Upper plate of a microscope's stage: the glass slide lies on it. Datum: optical axis x = y = 0 with the plate fully back, user at +x; z = 0 at the top of the fixed bed.

- Slide's underside: z 10. Slides are up to 76 x 26 mm.
- Bed: tongue 6 mm deep, 80 mm wide at z 0 including a gib at +y, 30° flanks. The plate moves 25 mm forward. An M3 pin in the bed at x 52, y 22 stands 3 mm up.
- Carriage at the rear: moves 60 mm along y between x -55.6 and -38.6, foot at z 3.5, with a gib behind it. An M3 pin hangs 1.9 mm below it at x -46.5 and travels from y -36 to 24.
- Knob post: 12.97 mm plug, 8 mm long, from below at x -34.9, y 48.5, with a 12 mm pinion above it up to z 8.5.
- Condenser nose: 27 mm across at z -0.2, 18.6 mm at z 5.2 and about 17 mm across at z 7, rising to z 9.8.
- Load: 10 N hand. Yearly: 20,000.

Two slideways at right angles, a window and a bearing seat meet in one plate, so it is die cast in A380, then milled on the top, channel and groove, and painted dark.

It measures 116 by 115 mm, which carries a 76 mm slide. Over its 60 mm of travel the slide sweeps 136 mm, so at either end it hangs 10.5 mm over the side. Pockets from below leave a 3 mm skin. The channel fits the bed's near flank. Three M3 screws through the +y side press the gib.

The rear groove has one undercut flank, and an upright back wall with three M3 screws for the other gib. Its floor is 2.7 mm thick over most of its length. A slot 4 mm wide and 63 mm long through it lets the carriage's 3 mm pin travel exactly 60 mm. Walls in the underside stop the bed's pin after about 25 mm.

The window is 63 by 34 mm: with the plate fully forward, its rear end still clears the condenser by about 1.5 mm. The tightest place is the relief below it, which clears the condenser's wider part by less than 0.5 mm.

The post's plug seats in a 13 mm bore, 8 mm deep, against a step. A set screw from the side holds it.

The part in CadQuery (millimetres):

```python
"""Stage plate. Here z = 138 is the top of the fixed bed, the brief's z 0; x and y are the brief's."""

from math import radians, tan
import cadquery as cq

STOCK = 0.4
MODULE = 0.4
WAY_ANGLE = 30
STAGE_BACK, STAGE_FRONT, STAGE_HALF, STAGE_LOW, STAGE_TOP, STAGE_CORNER = -59, 57, 57.5, 132.3, 148, 8
BED_TOP = 138
BED_HALF = 40
WINDOW_BACK, WINDOW_FRONT, WINDOW_WIDE = -35, 28, 34
GROOVE_X, GROOVE_WIDE, GROOVE_BACK, GROOVE_FLOOR, GROOVE_NECK = -46.5, 13, -55.6, 141.5, 144
FORE_GIB_X, FORE_GIB_Z, CROSS_GIB_Y, CROSS_GIB_Z = (-50, -12, 26), 135.1, (-25, 5, 35), 144.5
FORE, CROSS = 25, (-21, 39)  # travels
FORE_STOP = (52, 22)
CROSS_STOP_Y = -15
STAGE_TEETH = 28
DRIVE_Y = 48.5
DRIVE_BORE = 13
PLUG_TOP = 8
STAGE_R = MODULE * STAGE_TEETH / 2
CROSS_PITCH_X = GROOVE_X + GROOVE_WIDE / 2 - 0.5
DRIVE_X = CROSS_PITCH_X + STAGE_R
HOLDER_LOW = 148.3


def slope(angle):
    return tan(radians(angle))


def slab(x0, x1, y0, y1, z0, z1, lean, r, corners=None):
    """A block that narrows from z0 toward z1."""
    plan = cq.Sketch().rect(x1 - x0, y1 - y0).vertices(corners).fillet(r)
    return (
        cq.Workplane("XY", origin=((x0 + x1) / 2, (y0 + y1) / 2, z0))
        .placeSketch(plan)
        .extrude(z1 - z0, taper=lean)
    )


def rounded(core, r=0.8):
    """A cored pocket with rounded floor edges."""
    return core.faces(">Z").edges().fillet(r)


def bed_half(z):
    return BED_HALF - (BED_TOP - z) * slope(WAY_ANGLE)


RELIEF, SKIN, SIDE_POCKET, DRIVE_PAD = BED_TOP + 0.8, STAGE_TOP - 3, 42.5, STAGE_HALF + 2.5

# the casting
plan = (
    cq.Sketch()
    .rect(STAGE_FRONT - STAGE_BACK, 2 * STAGE_HALF)
    .vertices("<X").fillet(1)
    .reset()
    .vertices(">X").fillet(STAGE_CORNER)
)
stage = (
    cq.Workplane("XY", origin=((STAGE_BACK + STAGE_FRONT) / 2, 0, STAGE_LOW))
    .placeSketch(plan)
    .extrude(STAGE_TOP - STAGE_LOW, taper=1.2)
)
stage = stage.union(
    slab(DRIVE_X - 5, DRIVE_X + 5, STAGE_HALF - 2.5, DRIVE_PAD, STAGE_LOW, STAGE_LOW + PLUG_TOP, 2, 1.5)
)  # for the drive post's screw

# the channel and pockets under the stage plate
edge, far, lug = BED_HALF - 4.2, BED_HALF - 5, FORE_STOP[0] - 1.5 - FORE
room = (
    slab(WINDOW_BACK, lug - 3, -edge, far, RELIEF, SKIN, 4, 2, "<X or >Y")
    .union(slab(lug, FORE_STOP[0] + 1.5, -edge, far, RELIEF, SKIN, 4, 2, ">X or >Y"))
    .union(
        cq.Workplane("XY", origin=(lug - 1.5, (20 - edge) / 2, RELIEF))
        .rect(23, 20 + edge)
        .extrude(SKIN - RELIEF, taper=4)
    )
)
relief = (
    cq.Workplane("YZ")
    .polyline([(-edge - 0.5, 125), (edge + 0.5, 125), (edge, BED_TOP - STOCK),
               (far + 0.1, BED_TOP - STOCK), (far, RELIEF), (-edge, RELIEF)])
    .close()
    .extrude(90, both=True)
)
stage = stage.cut(relief).cut(rounded(room))

# room for the raised condenser
rise = SKIN - 1.5 - (RELIEF - 0.5)
stage = stage.cut(
    cq.Workplane(obj=cq.Solid.makeCone(14.5, 14.5 - rise * slope(45), rise, cq.Vector(-FORE, 0, RELIEF - 0.5)))
)

for side, deep_from, shallow_to in ((-1, WINDOW_BACK, -38.5), (1, DRIVE_X + 8.5, DRIVE_X - 9.5)):
    span = sorted((side * SIDE_POCKET, side * (STAGE_HALF - 3)))
    stage = stage.cut(rounded(slab(deep_from, 53.5, *span, STAGE_LOW, SKIN, 3, 1.5)))
    stage = stage.cut(rounded(slab(-55.5, shallow_to, *span, STAGE_LOW, RELIEF, 4, 2)))

# the window
stage = stage.cut(
    slab(WINDOW_BACK - 0.3, WINDOW_FRONT, -WINDOW_WIDE / 2, WINDOW_WIDE / 2,
         STAGE_TOP + STOCK, SKIN - 0.5, 6, WINDOW_WIDE / 2 - 1)
)

GROOVE_FRONT = GROOVE_X + GROOVE_WIDE / 2
GROOVE_FOOT = GROOVE_FRONT + (GROOVE_NECK - GROOVE_FLOOR) * slope(WAY_ANGLE)
GROOVE = [(GROOVE_BACK, HOLDER_LOW), (GROOVE_BACK, GROOVE_FLOOR), (GROOVE_FOOT, GROOVE_FLOOR), (GROOVE_FRONT, GROOVE_NECK), (GROOVE_FRONT, HOLDER_LOW)]
CROSS_SLOT = (CROSS_STOP_Y + CROSS[0] + 0.5, CROSS_STOP_Y + CROSS[1] - 0.5)
DRIVE_TOP, POST_SCREW_Z = STAGE_TOP - 1.2, PLUG_TOP / 2

# the ways
channel = [(side * bed_half(z), z) for side, z in ((1, 130), (1, BED_TOP), (-1, BED_TOP), (-1, 130))]
stage = stage.cut(cq.Workplane("YZ").polyline(channel).close().extrude(70, both=True))
stage = stage.cut(cq.Workplane("XZ").polyline(GROOVE).close().extrude(70, both=True))

# the drive bore
for d, top in ((DRIVE_BORE, STAGE_LOW + PLUG_TOP), (DRIVE_BORE - 0.6, DRIVE_TOP)):
    stage = stage.cut(cq.Workplane("XY", origin=(DRIVE_X, DRIVE_Y, 130)).circle(d / 2).extrude(top - 130))

# gib screws, with access through the outer wall, and the drive post's screw
fore_gib = [(x, FORE_GIB_Z) for x in FORE_GIB_X]
cross_gib = [(y, CROSS_GIB_Z) for y in CROSS_GIB_Y]
stage = (
    stage
    .cut(cq.Workplane("XZ", origin=(0, STAGE_HALF + 0.5, 0)).pushPoints(fore_gib).circle(3.4 / 2).extrude(5.5))
    .cut(cq.Workplane("XZ", origin=(0, SIDE_POCKET + 0.5, 0)).pushPoints(fore_gib).circle(3 / 2).extrude(7))
    .cut(cq.Workplane("YZ", origin=(STAGE_BACK - 0.5, 0, 0)).pushPoints(cross_gib).circle(3 / 2).extrude(5))
    .cut(
        cq.Workplane("XZ", origin=(DRIVE_X, DRIVE_PAD + 0.5, STAGE_LOW + POST_SCREW_Z))
        .circle(3 / 2)
        .extrude(7)
    )
)

# its ends stop the carriage
stage = stage.cut(
    cq.Workplane("XY", origin=(GROOVE_X, sum(CROSS_SLOT) / 2, BED_TOP))
    .slot2D(CROSS_SLOT[1] - CROSS_SLOT[0] + 4, 4, 90)
    .extrude(5)
)

result = stage
```
